Design the pin between an air cylinder's rod clevis and the lever that it swings.

The clevis is 44 mm wide over its cheeks, with a 22.4 mm slot and a 14 mm bore. In the slot sits the lever's eye, with a sintered bronze bush of 14 mm bore and 22 mm length. The cylinder pulls 1400 N and pushes 1560 N. The lever turns about 40 degrees against the clevis and back, six times a minute, 4000 hours a year, in abrasive dust.

The pin must go in from one side and come out again without taking the cylinder off. It must not wander out under vibration. Yearly need: 160.

Wear decides this pin, not strength. The bush sees 1560 / (14 x 22) = 5 MPa, which suits sintered bronze if the pin is hard and smooth. I turn it from 42CrMo4, harden it to 50 HRC and grind the shank to 13.96 mm, so it slides into the 14 mm bores with 0.04 mm play.

Shear is only 1560 / 2 / 153 = 5 MPa.

A 20 mm head, 3 mm thick, stops the pin on one side. On the other, a groove 12 mm in diameter and 1.5 mm wide takes an E-clip. The groove starts 44.5 mm from the head, just outside the 44 mm clevis, so the loaded length has no notch and the clip is not pinched. Pull the clip and the pin comes out from the head side.

A small undercut beneath the head lets the grinding wheel run out. The total shank is 49 mm, with a 1 mm lead-in.

The part in build123d (millimetres):

```python
"""Clevis pin."""

from build123d import *

RELIEF = 0.5  # radius of the run-out at a ground shoulder
CLEVIS_W = 44
PIN_D = 14
PIN_PLAY = 0.04
PIN_HEAD_D = 20
PIN_HEAD_T = 3
PIN_L = 49
CLIP_D = 12
GROOVE_W = 1.5
SIDE_PLAY = 0.5


def turned(points, axis=Axis.Z, mode=Mode.ADD, reliefs=()):
    """Revolves a half section: (radius, z) about Z, or (x, radius) about X."""
    with BuildSketch(Plane.XZ) as half:
        Polygon(*points, align=None)
        for centre in reliefs:
            with Locations(centre):
                Circle(RELIEF, mode=Mode.SUBTRACT)
    revolve(half.sketch, axis, mode=mode)


GROOVE_Z = CLEVIS_W + SIDE_PLAY

r, head = (PIN_D - PIN_PLAY) / 2, PIN_HEAD_D / 2
with BuildPart() as part:
    turned([(0, -PIN_HEAD_T), (head, -PIN_HEAD_T), (head, 0), (r, 0), (r, GROOVE_Z), (CLIP_D / 2, GROOVE_Z), (CLIP_D / 2, GROOVE_Z + GROOVE_W),
            (r, GROOVE_Z + GROOVE_W), (r, PIN_L - 1), (r - 1, PIN_L), (0, PIN_L)], reliefs=[(r, RELIEF)])

result = part.part
```
